Three microplate nests ride on a sliding stand, and this part joins them and gives the operator something to pull. Datum is the stand's top face, at its rear edge and centre line. The stand is 110 mm wide and 290 mm long. Nest centres are 52, 148 and 244 mm forward; each nest is 135.4 x 93.2 mm and screws down with M3 at 46 mm either side of the centre line, into the stand's threads.

Carriers stand side by side every 150 mm and mustn't touch. A scanner travels past behind them and reads a label that faces backwards, anywhere from the top of the stand to 55 mm above it. Pulling takes up to 10 N, with gloved fingers, from the front. The total length shouldn't pass 335 mm. It's wiped with ethanol. Four per machine, 1,200 a year.

Tray, handle and label holder can all be one bent sheet. I use 2 mm 5052 aluminium because it bends without cracking at a 2 mm inside radius and withstands ethanol.

The flat is 146 mm wide. That carries the full width of the nests, which overhang the stand, and leaves 4 mm to the next carrier. Six 3.4 mm holes line up with the nests' screws, so the same screws clamp nest, tray and stand.

At the front a lip 136 mm wide slopes down at 35°. Fingers hook behind it, and its corners have an 8 mm radius for gloves. It ends about 330 mm from the rear edge.

At the rear a tab 20 mm wide turns up to 50 mm, inside the scanner's window. It stands at one side of the tray. Both bends run across the tray, but the lip goes down and the tab up, so the sheet is turned over between the two folds.

The model, in build123d:

```python
"""Carrier tray."""

from build123d import *

UP = Vector(0, 0, 1)
DOWN = -UP
SIDES = (-1, 1)
CUT = Mode.SUBTRACT
CLEAR = {2: 2.4, 2.5: 2.9, 3: 3.4, 4: 4.5, 5: 5.5}
NEST_Y = (-52, -148, -244)
NEST_HOLE = 46
TRAY_T = 2


def aim(point, normal, x_dir=None):
    return Plane(origin=point, x_dir=x_dir, z_dir=normal).location


def prism(plane, outline, amount, radius=0, mode=Mode.ADD):
    with BuildSketch(plane) as sketch:
        Polygon(*outline, align=None)
        if radius:
            fillet(sketch.vertices(), radius)
    extrude(sketch.sketch, amount, dir=plane.z_dir, mode=mode)


def corners(us, vs):
    return [(us[0], vs[0]), (us[1], vs[0]), (us[1], vs[1]), (us[0], vs[1])]


def bent(plane, path, t, span):
    """Sheet along a middle line, with an inside radius of one thickness."""
    with BuildSketch(plane.offset(span[0])) as sketch:
        with BuildLine():
            FilletPolyline(*path, radius=1.5 * t)
        trace(line_width=t)
    extrude(sketch.sketch, span[1] - span[0], dir=plane.z_dir)


def drill(d, depth, normal, points):
    with Locations(*[aim(p, normal) for p in points]):
        Cylinder(d / 2, depth, align=(Align.CENTER, Align.CENTER, Align.MAX), mode=CUT)


z = TRAY_T / 2
lip = Vector(-302, z) + Vector(-34, 0).rotate(Axis.Z, 35)
with BuildPart() as p:  # a lip to pull it by, and a flag for its barcode
    prism(Plane.XY, corners((-73, 73), (-296, -4)), TRAY_T, 2)
    bent(Plane.YZ, [(-280, z), (-302, z), (lip.X, lip.Y)], TRAY_T, (-68, 68))
    fillet(p.edges().filter_by(lambda e: e.center().Y < lip.X + 1 and e.length < TRAY_T + 1), 8)
    bent(Plane.YZ, [(-20, z), (1, z), (1, 50)], TRAY_T, (-70, -50))
    drill(CLEAR[3], TRAY_T, DOWN, [(s * NEST_HOLE, y, 0) for y in NEST_Y for s in SIDES])

result = p.part
```
